An air cylinder moves a welding torch up and down. This piece links its rod to the saddle that runs on the guide rail. The datum is the rod's axis; "back" is toward the rail.

- Rod end: a 13.7 mm neck with 8.2 mm between its upper shoulder and the clip below. It must not be forced sideways.
- Saddle: its top edge is 48 mm wide and runs from 12 to 24 mm back. Two M5 threads point up from it, 9 mm either side of centre and 18 mm back.
- A threaded M6 stop rod rises from this piece 28 mm back.
- The rail's face is 36.5 mm back.
- Forces: 402 N down or 345 N up from the rod; 450 N up on the stop rod at the lower end of travel.
- Hands come near the front, and nothing may stand up to pinch them.
- 300 a year.

The worst moment is at the lower stop, where the cylinder pushes down in front of the saddle and the stop rod pulls up behind it. About the saddle's front edge this makes 402 × 12 + 450 × 16 = 12 N m. The two screws, 6 mm from that edge, take about 1 kN each.

An 8 mm plate of 6061-T6 carries this. Unmilled, it would leave the rod's neck 0.2 mm of play only at exactly 8 mm: rolled plate can be 0.2 mm or more over size and paint adds to that, so the clip might not go on. The top is therefore milled round the rod hole, 20 mm across, to leave 7.9 mm, and 8 mm at most. Both faces are kept free of paint there, 24 mm across. The play is then 8.2 − 7.9 = 0.3 mm, and at least 0.2 mm. Under each counterbored head 2.5 mm remains, sheared at 1,000 / (π × 8.5 × 2.5) = 15 MPa. Sinking the heads keeps the top clear for hands.

The rod hole is 14.5 mm, 0.8 over the neck, so the rod floats and small misalignment does not load its seal. The stop rod screws straight into the plate.

The outline is 48 × 48 mm, laser-cut, with front corners of 10 mm radius. It ends 35 mm back, 1.5 mm short of the rail.

CAD program (CadQuery, mm):

```python
"""Yoke."""

import cadquery as cq

CLEAR = {3: 3.4, 4: 4.5, 5: 5.5, 6: 6.6, 8: 9, 10: 11}
HEAD_SINK = {3: (6, 3.3), 5: (10, 5.5), 6: (11, 6.5), 8: (14, 8.5)}  # counterbores for ISO 4762 heads
CELL = 40
BED_D = 200
BEAM_L = 220
COLUMN_Y = BEAM_L - BED_D / 2 - CELL  # its front face
SLIDE_T = 12
SLIDE_Y = COLUMN_Y - SLIDE_T  # its front face
CARRIAGE_H = 30
CYLINDER_Y = 14
SADDLE_W = 48
SADDLE_T = 12
YOKE_T = 8
SADDLE_Y = SLIDE_Y - CARRIAGE_H - SADDLE_T  # its front face
YOKE_FRONT, YOKE_BACK, YOKE_BORE, YOKE_SCREW_XS = 13, 35, 14.5, (-9, 9)
YOKE_SEAT_D, YOKE_SEAT_T = 20, 7.9  # thickness left under the neck's shoulder, 8 at most; both faces bare of paint here, 24 across
STOP_ROD = (0, 28)

yoke = (
    cq.Workplane("XY", origin=(0, -YOKE_FRONT, 0))
    .box(SADDLE_W, YOKE_FRONT + YOKE_BACK, YOKE_T, centered=(True, False, False))
    .edges("|Z and <Y")
    .fillet(10)
    .faces(">Z")
    .workplane(origin=(0, 0, 0))
    # the rod floats here; the seat is milled, so that the clip goes on whatever the plate's thickness
    .cboreHole(YOKE_BORE, YOKE_SEAT_D, YOKE_T - YOKE_SEAT_T)
    .pushPoints([STOP_ROD])
    .hole(6)
    .pushPoints([(x, SADDLE_Y + SADDLE_T / 2 - CYLINDER_Y) for x in YOKE_SCREW_XS])
    .cboreHole(CLEAR[5], *HEAD_SINK[5])
)

result = yoke
```
